This is the left upright wall of a hall shoe cabinet with three tilting flaps; 20,000 a year. Its outer face shows. Positions are back from the front edge and up from the lower end, in mm.

- Top, 250 deep: underside at 1,179. Dowels (8 × 30) at 38 and 212 back, 4 mm screws at 70 and 180, reaching 24 down.
- Four cross rails, centred 10 back (upper edge at 70) and 240 back (70, 440, 915). Each has a cam bolt (5 mm hole) 19 below that edge and a dowel 51 below.
- Pivot bushes 42 back, at 160, 526 and 892: a Euro screw reaching 13 in, and 8 mm lugs, 11 long, 16 above and below.
- Stops 185 above each bush: a 12 × 12 spigot, with 3.5 mm screws 18 above and 18 behind.
- Wall angle screw: 225 back, 765 up.
- Glides centred 42 and 208 back, screws 12 either way.

A dropped flap knocks bush and stop with 520 N.

Everything fixes to one face or the two ends, so a flat board does the job: 16 mm melamine-faced MDF, 1,179 × 249 mm, sawn and then bored. All face holes go in from the inside, which leaves the outer face whole.

The thickness follows from the holes. Those for screws and bolts are 13.5 mm deep, which leaves 2.5 mm of board under them. Spigot holes are 12.5 mm deep and dowel and lug holes 12 mm. In the upper end an 8 mm dowel hole keeps 4 mm of board on each side.

The knock on a bush bears on its two lugs: 520/(2 × 8 × 11) = 3 MPa, which MDF takes.

Dowel holes in the upper end are 19 mm deep, so 11 mm of dowel stands up into the top. Screw pilots there are 3 mm wide and 25 mm deep. The sawn size leaves 1 mm for edge band on the front edge. The back edge and lower end stay raw, since wall and floor hide them.

The part in CadQuery (millimetres):

```python
"""Left side."""

import cadquery as cq

DEPTH = 250
HEIGHT = 1200
T = 16
BAND_T = 1
GLIDE_H = 5
GLIDE_Y = (42, DEPTH - 42)
GLIDE_SCREWS = (-12, 12)
SIDE_TOP = HEIGHT - T
RAIL_H, SETBACK = 70, 2  # plinth and rails stand back from the sides' edges
PLINTH_TOP = GLIDE_H + RAIL_H
BACK_Y = DEPTH - SETBACK - T
PLINTH_AT = (SETBACK, PLINTH_TOP)  # front face, upper edge
BACK_RAILS_AT = [(BACK_Y, z) for z in (PLINTH_TOP, 445, 920)]  # each is clear of the heels of the rear rows
RAILS_AT = [PLINTH_AT, *BACK_RAILS_AT]
GRID = 32
BOLT_PILOT = 5
DOWEL_D, DOWEL_L, DOWEL_GRIP = 8, 30, 11
FACE_DEPTH, EDGE_DEPTH = 12, DOWEL_L - DOWEL_GRIP  # a dowel bottoms in the edge and has 1 to spare in the face
RAIL_CAM = (RAIL_H - GRID) / 2
RAIL_DOWEL = RAIL_CAM + GRID
TOP_SCREWS = (70, DEPTH - 70)
TOP_DOWELS = (TOP_SCREWS[0] - GRID, TOP_SCREWS[1] + GRID)
TOP_SCREW_L = 40
TOP_PILOT = 3
ANGLE_Z = 770
ANGLE_SCREW = 25
FRONT_H = 345
FINGER_GAP = 21
PLINTH_GAP = 11
PIVOT_Y = 42
PIVOT_UP = 79
PIVOT_Z = [PLINTH_TOP + PLINTH_GAP + PIVOT_UP + i * (FRONT_H + FINGER_GAP) for i in range(3)]
PEG_R = 185
STOP_SCREW = 18
SPIGOT_D = 12
SPIGOT_L = 12
LUGS = (-GRID / 2, GRID / 2)
PILOT, PILOT_DEPTH, EDGE_PILOT_DEPTH = 2.5, 13.5, 18


def side_panel(hand):
    """The right side lies at +y of its banded edge, the left one at -y.

    x is the height above the floor, so the lower end is at x = 5; the inner face is up.
    """
    def face(places):
        return [(z, hand * y) for y, z in places]

    board = (
        cq.Workplane("XY")
        .center((GLIDE_H + SIDE_TOP) / 2, hand * (BAND_T + DEPTH) / 2)
        .rect(SIDE_TOP - GLIDE_H, DEPTH - BAND_T)
        .extrude(T)
    )

    board = (
        board.copyWorkplane(cq.Workplane("XY", origin=(0, 0, T)))
        # dowel and lug holes
        .pushPoints(face([(y + T / 2, z - RAIL_DOWEL) for y, z in RAILS_AT]
                         + [(PIVOT_Y, z + lug) for z in PIVOT_Z for lug in LUGS]))
        .hole(DOWEL_D, FACE_DEPTH)
        # bolt and pivot screw holes
        .pushPoints(face([(y + T / 2, z - RAIL_CAM) for y, z in RAILS_AT] + [(PIVOT_Y, z) for z in PIVOT_Z]))
        .hole(BOLT_PILOT, PILOT_DEPTH)
        # stop spigot holes
        .pushPoints(face([(PIVOT_Y, z + PEG_R) for z in PIVOT_Z]))
        .hole(SPIGOT_D, SPIGOT_L + 0.5)
        # stop and angle pilots
        .pushPoints(face([(DEPTH - ANGLE_SCREW, ANGLE_Z)]
                         + [(PIVOT_Y + back, z + PEG_R + up)
                            for z in PIVOT_Z for back, up in ((0, STOP_SCREW), (STOP_SCREW, 0))]))
        .hole(PILOT, PILOT_DEPTH)
    )

    board = (
        board.copyWorkplane(cq.Workplane("YZ", origin=(SIDE_TOP, 0, T / 2)))
        # screw pilots
        .pushPoints([(hand * y, 0) for y in TOP_SCREWS])
        .hole(TOP_PILOT, TOP_SCREW_L - T + 1)
        # dowel holes
        .pushPoints([(hand * y, 0) for y in TOP_DOWELS])
        .hole(DOWEL_D, EDGE_DEPTH)
    )

    return (
        board.copyWorkplane(cq.Workplane("ZY", origin=(GLIDE_H, 0, T / 2)))
        # glide pilots
        .pushPoints([(0, hand * (y + s)) for y in GLIDE_Y for s in GLIDE_SCREWS])
        .hole(PILOT, EDGE_PILOT_DEPTH)
    )


result = side_panel(-1)
```
